Below a laser scanner, the lower front cover of a robot's mast ends in an open top. Please design the roof for it.

The cover is a folded 2 mm aluminium sheet, and you may weld to it before it is painted. Take the front face of the two upright bars behind it as x = 0 and the cover's top edge as z = 0. The cover's outside is 160 mm wide and reaches x = 51, with both front corners cut by 21 mm. The scanner's bracket leaves 4 mm free above the top edge.

The scanner's cables rise between the bars, just behind x = 0, and must stay free. The front cover comes off forwards for service, with the roof on it. It stands in the rain. One per mast, 200 masts a year.

With 4 mm of headroom a folded lid or a gasketed cap has little room, so I use a flat plate welded on top of the cover. It is 3 mm 5052-H32: it fits under the bracket and welds to the cover's sheet, which supports it at the front and both sides.

The outline repeats the cover's outside, 160 mm wide with the 21 mm corner cuts, so the weld runs along a flush edge and leaves no ledge for water. The four front bends have a 4 mm radius to match the folded sheet.

The back edge stops at x = 1. The plate then clears the bars by 1 mm when the cover is pushed home, and the cables behind it keep their way. It has no holes. Laser cutting gives the whole shape. The plate is tumbled to take off sharp edges and powder coated with the cover.

CAD program (FreeCAD, mm):

```python
"""Mast shelf, the roof of the front cover. The bars' front face lies at x = 211 here, and the cover's top edge at z = 0."""

import FreeCAD as App
import Part
from FreeCAD import Vector

MAST_SEAM = 198
MAST_FRONT = 262
MAST_Y = 80
MAST_T = 2
MAST_FRONT_CUT = 21
MAST_CAP_T = 3

points = [
    Vector(MAST_SEAM + 14, -MAST_Y, 0),
    Vector(MAST_FRONT - MAST_FRONT_CUT, -MAST_Y, 0),
    Vector(MAST_FRONT, -(MAST_Y - MAST_FRONT_CUT), 0),
    Vector(MAST_FRONT, MAST_Y - MAST_FRONT_CUT, 0),
    Vector(MAST_FRONT - MAST_FRONT_CUT, MAST_Y, 0),
    Vector(MAST_SEAM + 14, MAST_Y, 0),
]

shelf = Part.Face(Part.makePolygon(points + points[:1])).extrude(Vector(0, 0, MAST_CAP_T))

# The four upright edges at the front
corners = [
    e for e in shelf.Edges
    if abs(e.CenterOfMass.z - MAST_CAP_T / 2) < 0.01 and e.CenterOfMass.x > MAST_SEAM + 15
]

result = shelf.makeFillet(2 * MAST_T, corners)
Part.show(result)
```
